An obstacle sensor plugs into the roof of a small drone. You have its lower half. Datum: z 0 at the joint with the upper half; y aft, x left.

- Roof: socket bore 17.4 mm on the axis (0, 8.6), with a 1.5 mm keyway aft. Its lower rim is at z -17.3 and the roof's crown at about z -11.7. The sensor goes on and off by hand, and must not turn or rock.
- Circuit board: 20.6 x 28 mm, y -3.4 to 24.6, underside z -3.6. Four 1.4 mm screws at (±6, -1.4) and (±6, 22) pass from below through the board into the upper half. A four-pin plug, 2 mm pitch, points down at y 13.
- Infrared beams: 3 mm, at z 0, forward and back on x 0, and to both sides at y 9.5. No light may leak elsewhere. A window 22 x 14 mm fills the front.

Folded propellers pass at x ±22. 200,000 a year.

A half shell holds the board and a hollow neck holds the roof, so I mould them as one piece in infrared-opaque ABS with 1.2 mm walls. The joint runs through the beams, which makes each port a half round that leaves the mould freely. A wall behind the window has such a port too. But a flat butt in the very plane of the beams would leak light through any gap. So the outer wall has a lip along its inner edge, 0.4 mm thick and 0.8 mm high, broken at the ports and the window. The wall behind the window has the same lip along its front edge, broken at its port, or light from a gap there would leave by the window. I ask the designer of the upper half for rebates to match, 0.55 mm wide and 0.9 mm high, which leave 0.45 mm of the 1 mm wall behind the window. Without them the halves don't close.

The neck is 17.2 mm across and reaches z -19.6. Slots free a 2.2 mm wide finger on each side, and each has a barb that catches 0.45 mm under the socket's rim. Both faces of the barb slope, so it clicks in and also pulls out. The barbs are undercuts and cost two slides in the tool. A 1.2 mm key aft stops the head from turning.

A neck alone would let the head rock sideways, so a foot on either side, shaped to the roof, rests on it out to x 11.8. Both feet lie behind the neck's axis, though. If nothing ahead of it bore on the roof, 0.2 mm of play in a socket 5.6 mm deep would let a push on the front tip the head by 0.2 / 5.6 = 0.036, or 2°. So a third foot, a 1.2 mm web shaped to the roof, runs ahead of the neck to y -6. The head can then tip only until the barbs, 10.9 mm behind the web's end, have taken up their 0.1 mm of slack: 0.1 / 10.9 = 0.009, or 0.5°. Solid side feet would be 3.9 mm thick, and would sink and hold up the moulding cycle. Each is therefore hollow from below and open toward the neck, with 1.2 mm walls. Screw wells rise from below and carry the board on their tops. A slot in the floor lets the plug through. It leaves 0.3 mm round the plug, and the finger slots stand open for over 3 mm above the roof, so stray light could get out that way. A collar of carbon-filled black foam, 12 x 6 mm and 5 mm thick, is therefore slipped over the plug before the board goes in. It has 3.65 mm between board and floor, which squeezes it by 27% and closes the slot.

CAD program (CadQuery, mm):

```python
"""Turret base."""

import math
import cadquery as cq

WALL = 1.2
DRAFT = 1.0
RIB_DRAFT = 0.6
PLAY = 0.1


class SMALL:  # thread-forming screws
    clear = 1.6
    well = 3.0


ROOF = [  # y, crown z, crease x and z, shoulder z halfway out and at ROOF_X
    (-66, 44.4, 17.0, 44.1, 44.0, 43.8), (-57, 48.6, 17.5, 48.0, 47.9, 47.3), (-48, 51.6, 18.2, 50.5, 51.0, 50.3), (-39, 53.6, 19.2, 52.3, 53.3, 52.3),
    (-30, 54.9, 21.0, 53.2, 54.2, 52.6), (-21, 55.8, 23.0, 53.1, 53.4, 51.1), (-12, 56.4, 24.5, 52.2, 51.2, 48.4), (-3, 56.8, 25.0, 51.6, 49.6, 47.0),
    (6, 57.1, 25.0, 51.6, 49.4, 46.8), (15, 57.3, 25.0, 51.9, 49.5, 46.8), (24, 57.3, 25.0, 52.1, 49.7, 46.8), (33, 57.2, 25.0, 52.1, 49.7, 46.8),
    (42, 56.8, 25.0, 51.9, 49.5, 46.5), (51, 56.1, 25.0, 51.5, 49.1, 46.1), (60, 55.0, 25.0, 50.8, 48.5, 45.5), (69, 53.5, 25.0, 49.7, 47.5, 44.6), (78, 51.4, 25.0, 48.0, 45.9, 43.2)]
ROOF_X = 34.0


class TURRET:
    mid = 68.9
    x = 13.0
    z = 8.9
    r = 5.0
    front = -7.0
    collar = 0.8
    back = 27.0
    step = 0.45
    port_y = 9.5
    boss_x = 17.3
    boss_y = (1.6, 13.6)
    boss_z = 3.5
    ring = 5.6
    port = 3.2
    axis_y = 8.6
    neck = 17.2
    neck_low = 49.3
    board_z = 65.3
    face = (11.1, 7.1, 3.6)
    block = (11.8, 8.8, 17.0)


TURRET_SCREWS = [(6.0, -1.4), (6.0, 22.0)]
COLLAR_Z, FINGER_Y, BARB, NECK_KEY = 51.6, (3.8, 6.0), 0.45, 1.2  # the neck's snap and key


class PLUG:
    y = 13.0
    pins = 4
    pitch = 2.0


class LIP:  # covers the joint against light
    thick = 0.4
    high = 0.8


def outline(points, inset=0.0, level=0.0, on="XY"):
    """The wire through anticlockwise points (x, y, corner radius), moved in by inset."""
    corners, ends = [cq.Vector(p[0], p[1]) for p in points], []
    for k, here in enumerate(corners):
        a, b = (here - corners[k - 1]).normalized(), (corners[(k + 1) % len(corners)] - here).normalized()
        turn = math.atan2(a.cross(b).z, a.dot(b))
        inward = (cq.Vector(-a.y, a.x) + cq.Vector(-b.y, b.x)).normalized()
        here = here + inward * (inset / math.cos(turn / 2))
        r = points[k][2] if len(points[k]) > 2 else 0
        r = r and max(r - math.copysign(1, turn) * inset, 0.15)
        run = r * abs(math.tan(turn / 2))
        ends.append((here - a * run, here + inward * math.copysign(r / math.cos(turn / 2) - r, turn), here + b * run, r))
    path = cq.Workplane(on).workplane(offset=level).moveTo(ends[0][0].x, ends[0][0].y)
    for (_, middle, end, r), following in zip(ends, ends[1:] + ends[:1]):
        if r:
            path = path.threePointArc((middle.x, middle.y), (end.x, end.y))
        path = path.lineTo(following[0].x, following[0].y)
    return path.wire()


def whole(half):
    """A left half outline and its mirror image."""
    return [*half, *((-p[0], *p[1:]) for p in reversed(half) if p[0])]


def oblong(x0, x1, y0, y1, r=0.0):
    (x0, x1), (y0, y1) = sorted((x0, x1)), sorted((y0, y1))
    return [(x0, y0, r), (x1, y0, r), (x1, y1, r), (x0, y1, r)]


def lean(height, draft=DRAFT):
    return abs(height) * math.tan(math.radians(draft))


def blend(levels, on="XY"):
    """A ruled solid through levels (height, points, inset)."""
    return cq.Workplane(obj=cq.Solid.makeLoft([outline(points, inset, level, on).val() for level, points, inset in levels], True))


def pad(points, root, tip, inset=0.0, draft=DRAFT, on="XY"):
    """An extrusion that narrows by its draft from root to tip."""
    if not draft:
        return outline(points, inset, root, on).extrude(tip - root)
    return blend([(root, points, inset), (tip, points, inset + lean(tip - root, draft))], on)


def block(x0, x1, y0, y1, z0, z1):
    return pad(oblong(x0, x1, y0, y1), z0, z1, draft=0)


def turned(profile, at=(0, 0), on="XY"):
    """A solid of revolution from (radius, height), about the normal of a plane."""
    solid = outline(profile, on="XZ").revolve(360, (0, 0, 0), (0, 1, 0)).val()
    return cq.Workplane(obj=solid.moved(cq.Location(cq.Plane.named(on)) * cq.Location((at[0], at[1], 0))))


def post(at, d, root, tip, draft=RIB_DRAFT, on="XY"):
    """A round boss, or the core pin of a hole: d at its tip, wider toward its root."""
    return turned([(0, root), (d / 2 + lean(tip - root, draft), root), (d / 2, tip), (0, tip)], at, on)


def rod(at, d, root, tip, on="XY"):
    return post(at, d, root, tip, 0, on)


def rib(a, b, root, tip, thick=1.0):
    """A straight rib from a to b, of that thickness at its tip."""
    a, b = cq.Vector(*a), cq.Vector(*b)
    side = (b - a).normalized().cross(cq.Vector(0, 0, 1)) * (thick / 2)
    return pad([(p.x, p.y) for p in (a + side, b + side, b - side, a - side)], root, tip, -lean(tip - root, RIB_DRAFT), RIB_DRAFT)


def both(shape):
    """A feature of the left side and its mirror image."""
    return shape.mirror("YZ", union=True)


def roof(drop=0.0):
    """All that lies under the roof: a crowned middle and two raised shoulders, with a crease between them."""
    sections = []
    for y, crown, crease_x, crease_z, halfway, rim in ROOF:
        at = lambda x, z: cq.Vector(x, y, z - drop)
        middle = [at(k * crease_x / 2, crown - (crown - crease_z) * (0, 0.2, 1)[abs(k)]) for k in range(-2, 3)]
        shoulder = lambda s: [at(s * crease_x, crease_z), at(s * (crease_x + ROOF_X) / 2, halfway), at(s * ROOF_X, rim)]
        under = [at(ROOF_X, rim), cq.Vector(ROOF_X, y, 30), cq.Vector(-ROOF_X, y, 30), at(-ROOF_X, rim)]
        curves = [cq.Edge.makeSpline(p, parameters=list(range(len(p)))) for p in (shoulder(-1)[::-1], middle, shoulder(1))]
        sections.append(cq.Wire.assembleEdges(curves + [cq.Edge.makeLine(a, b) for a, b in zip(under, under[1:])]))
    return cq.Workplane(obj=cq.Solid.makeLoft(sections))


def neck_key(root, tip):
    """The key behind the turret's neck, which keeps it from turning on its plug and from going in backward."""
    back = TURRET.axis_y + TURRET.neck / 2
    return pad(oblong(-NECK_KEY / 2, NECK_KEY / 2, back - 0.6, back + NECK_KEY), root, tip, -lean(tip - root, RIB_DRAFT), RIB_DRAFT)


def rounded_section(x, z, r):
    """A rounded oblong whose sides lean in from the parting."""
    return whole([(x - lean(z), -z, r), (x, 0), (x - lean(z), z, r)])


def turret_form(inset=0.0):
    """The turret's head about its parting, or the room within it."""
    t, section = TURRET, rounded_section(TURRET.x, TURRET.z, TURRET.r)
    edge = 0.7 * (not inset)
    rows = [(t.front - 0.2, edge + 0.2 * bool(edge)), (t.front + 0.7, 0), (t.collar - 0.5, 0), (t.collar + 0.5, t.step), (t.back - 1.8 - inset * 0.4, t.step), (t.back + 0.2 - inset, t.step + 2 - inset * 0.6)]
    barrel = blend([(-y, section, inset + less) for y, less in rows[not edge:]], "XZ")
    ends = oblong(-20, 20, t.front + inset * 0.85, t.back - inset)
    head = barrel.intersect(blend([(-10, ends, lean(10)), (0, ends, 0), (10, ends, lean(10))]))
    plan = whole([(t.boss_x - 3.2, t.boss_y[0], 1.5), (t.boss_x, t.boss_y[0] + 3, 2.5), (t.boss_x, t.boss_y[1], 0.6)])
    high = t.boss_z - inset
    if inset:
        bosses = blend([(-high, plan, inset + 0.05), (0, plan, inset), (high, plan, inset + 0.05)])
    else:
        edge = 0.51
        bosses = blend([(-high, plan, edge + 0.06), (-high + edge, plan, 0.06), (0, plan, 0), (high - edge, plan, 0.06), (high, plan, edge + 0.06)])
    return head.union(bosses)


def turret_ports():
    """The emitters' ports in both sides, the back and the wall behind the face, and the opening for the face."""
    t = TURRET
    return rod((t.port_y, 0), t.port, -20, 20, "YZ"), rod((0, 0), t.port, -t.front - 2, -t.back - 1, "XZ"), pad(rounded_section(*t.face), -t.front + 1, -t.front - 1.6, draft=0, on="XZ")


t = TURRET
board, low, axis, r = t.board_z - t.mid, t.neck_low - t.mid, (0, t.axis_y), t.neck / 2
x, y0, y1 = t.block
collar, seat = COLLAR_Z - t.mid - 0.05, roof(-0.05).translate((0, 0, -t.mid))
core = turret_form(WALL / 2)

# the lower half of the head
base = (
    turret_form()
    .union(rod((t.port_y, 0), t.ring, -t.boss_x - 0.5, t.boss_x + 0.5, "YZ"))
    .union(rod((0, 0), t.ring, -t.back + 1, -t.back - 0.5, "XZ"))
    .cut(turret_form(WALL))
    .cut(block(-30, 30, -30, 40, 0, 20))
)
back = t.front + 2.95  # the wall behind the face
base = base.union(rib((-t.x, back), (t.x, back), -10, 0).intersect(core))
for port in turret_ports():
    base = base.cut(port)

neck = turned([(0, -5), (r + 0.13, -5), (r - 0.03, low + 0.5), (r - 0.4, low), (0, low)], axis)
# the side feet are hollow, and open toward the neck, where a fourth wall would thicken the neck's; a web is the third foot
hollow = pad(oblong(r - 2.5, x, y0, y1), low, -3, WALL, RIB_DRAFT)
feet = both(pad(oblong(r - 0.7, x, y0, y1, 0.5), -4, collar).cut(seat).cut(hollow))
web = rib((0, 0.5), (0, -6), -5, -13, WALL).cut(seat)
key = neck_key(t.mid - 5, COLLAR_Z + 0.5).translate((0, 0, -t.mid))
for shape in (neck, feet, web, key):
    base = base.union(shape.cut(core))
base = base.cut(post(axis, t.neck - 2.2, low - 1, -t.z + t.step - 0.02).cut(turret_form(0.02)))

# snap fingers, screw wells and the way for the plug
a, b = FINGER_Y
out = math.sqrt(r ** 2 - (t.axis_y - (a + b) / 2) ** 2)
crest = r + PLAY + BARB  # 45 degrees out and 30 in, so that the turret pulls off by hand
barb = turned([(r - 0.5, collar + 0.6), (crest, collar - BARB), (crest, collar - BARB - 0.2), (r - 0.4, low), (r - 0.5, low)], axis)
base = base.union(both(barb.intersect(block(0, 12, a, b, -20, 0))))
for y in (a - 0.5, b + 0.5):
    base = base.cut(both(pad(oblong(out - 3.4, out + 2.5, y - 0.5, y + 0.5), low - 1, -t.z + 0.3, -0.06, RIB_DRAFT)))
for at in TURRET_SCREWS:
    base = base.union(both(post(at, SMALL.well + 1.9, -t.z, board).intersect(core)))
for at in TURRET_SCREWS:
    base = base.cut(both(post(at, SMALL.well, -t.z - 1, board - 1.1)))
    base = base.cut(both(rod(at, SMALL.clear, board - 2, board + 1)))
long = PLUG.pins * PLUG.pitch / 2 + 0.3
base = base.cut(block(-long, long, PLUG.y - 1.3, PLUG.y + 1.3, -t.z - 1, -t.z + 2.5))  # a foam collar round the plug closes the rest

# lips on the outer wall and on the wall behind the face, broken at the ports; the shifts up and down give them draft
gap, front = t.port / 2 + PLAY, t.front + 2.7
room = turret_form(WALL - 0.05).translate((0, 0, 1))
rim = turret_form(WALL - 0.05 - LIP.thick).translate((0, 0, -1))
for start, end in [(t.front + WALL, t.port_y - gap), (t.port_y + gap, t.back)]:
    base = base.union(both(block(gap, t.boss_x, start, end, -0.1, LIP.high).cut(room).intersect(rim)))
base = base.union(both(rib((gap, front), (t.x - 1, front), -0.2, LIP.high, LIP.thick)))

result = base
```
